- Turns air pressure into thrust on a steel cone that shuts a pair of cutting jaws.
- Bore: 50 H8, anodised and greased. Stroke 42 mm, 6 bar from the rear, so 1,180 N.
- Datum: the face on which the return spring presses. The spring is 47 mm across with 2.8 mm wire, and must be centred here.
- A cap stops the piston 19 mm behind the datum. Behind that, the room is 44 mm across to 33 mm, then 30 mm across to 38.5 mm.
- The cone's shank is 20.06 mm across and 17 mm long. It must be held firmly, with its end 32.9 mm behind the datum. Ahead of the shank the cone widens, to 33 mm across at 4 mm ahead of the datum.
- Fitted from the rear through an M52 x 1 thread with a 51 mm core, which must not cut the seal. With the piston against the cap, the bore ends 16.5 mm behind the datum, and the thread runs from 19.5 to 27 mm behind it.
- Mass counts, since a robot carries the tool. 5 to 60 °C; 1,500 a year.

Low mass and a greased, anodised bore point to aluminium: 6061-T6, turned, then hard anodised with the socket masked. Lands, groove and socket are cut in one chucking, so the cone runs true to the bore.

The piston runs on its own lands, 49.9 mm across. The front land is 12 mm long and is already 1 mm inside the bore when the O-ring reaches the thread, so the seal passes centred. The groove is 45.3 mm across; a 2.65 mm cord in it is squeezed (2.65 − 2.35)/2.65 = 11 percent.

A 40.6 mm register, 4 mm long, centres the spring's last coil. Inside it, a 36 mm hollow takes out mass and clears the widening cone.

The cone needs a long grip in a short piston, so a 28 mm boss stands 16.5 mm out at the rear, into the cap's room. Its 20 mm socket is 16.4 mm deep and has a closed floor, which takes the thrust.

The model, in CadQuery:

```python
"""Piston. z = 0 is the spring's seat; the air acts from +z.

BODY_END and the places named _X count from the jaw pivot towards the rear.
"""

from math import cos, radians, sin, tan
import cadquery as cq

BODY_END = 134.5
BORE = 50
LEAD = 0.5  # lead-in chamfers
SPIGOT_L = 12
PISTON_D, PISTON_L = BORE - 0.1, 19  # 0.05 to 0.12 of play after anodising
GROOVE_D, GROOVE_W, GROOVE_Z = 45.3, 3.6, 12  # 11 % squeeze; the long front land is in the bore before the O-ring passes the cap's thread
REGISTER_D, REGISTER_L = 40.6, 4  # centres the return spring's rear end
HOLLOW_D, HOLLOW_Z = 36, 16.5
BOSS_D, BOSS_L = 28, 16.5
SOCKET_D = 20
CONE_ANGLE = 16  # a side
CONE_MOUTH = 36.4
CONE_L = 54
JAW_OPEN = 8.5
TAIL_AXIS = -1
CROWN_R = 30
TOUCH_X, TOUCH_R = 83, 5  # where the cone bears on the shut tail
WEDGE = radians(CONE_ANGLE)


def crown(angle, stock=0):
    """The (x, radius) at which the tail's crown leans by this angle."""
    lean, r = radians(angle), CROWN_R + stock
    return TOUCH_X - CROWN_R * sin(WEDGE) + r * sin(lean), TOUCH_R - CROWN_R * cos(WEDGE) + r * cos(lean)


def cone_mouth_x(opening):
    """Where the cone's mouth stands when it touches the tails of jaws that are open by this angle."""
    x, r = crown(CONE_ANGLE + opening)
    y, turn = TAIL_AXIS - r, radians(-opening)
    touch_x = x * cos(turn) - y * sin(turn)
    touch_y = x * sin(turn) + y * cos(turn)
    return touch_x - (CONE_MOUTH / 2 + touch_y) / tan(WEDGE)


CONE_X = cone_mouth_x(JAW_OPEN)
PISTON_X = BODY_END - SPIGOT_L - PISTON_L
SOCKET_FLOOR = round(CONE_X + CONE_L - PISTON_X, 2)

r, end = PISTON_D / 2, PISTON_L + BOSS_L
piston = (
    cq.Workplane("XZ")
    .polyline([
        (0, SOCKET_FLOOR), (SOCKET_D / 2, SOCKET_FLOOR), (SOCKET_D / 2, HOLLOW_Z + LEAD), (SOCKET_D / 2 + LEAD, HOLLOW_Z),
        (HOLLOW_D / 2, HOLLOW_Z), (HOLLOW_D / 2, LEAD - REGISTER_L), (HOLLOW_D / 2 + LEAD, -REGISTER_L),
        (REGISTER_D / 2 - LEAD, -REGISTER_L), (REGISTER_D / 2, LEAD - REGISTER_L), (REGISTER_D / 2, 0), (r - LEAD, 0), (r, LEAD),
        (r, GROOVE_Z), (GROOVE_D / 2, GROOVE_Z), (GROOVE_D / 2, GROOVE_Z + GROOVE_W), (r, GROOVE_Z + GROOVE_W),
        (r, PISTON_L - LEAD), (r - LEAD, PISTON_L), (BOSS_D / 2, PISTON_L), (BOSS_D / 2, end - LEAD), (BOSS_D / 2 - LEAD, end), (0, end),
    ])
    .close()
    .revolve(360, (0, 0, 0), (0, 1, 0))
)

result = piston
```
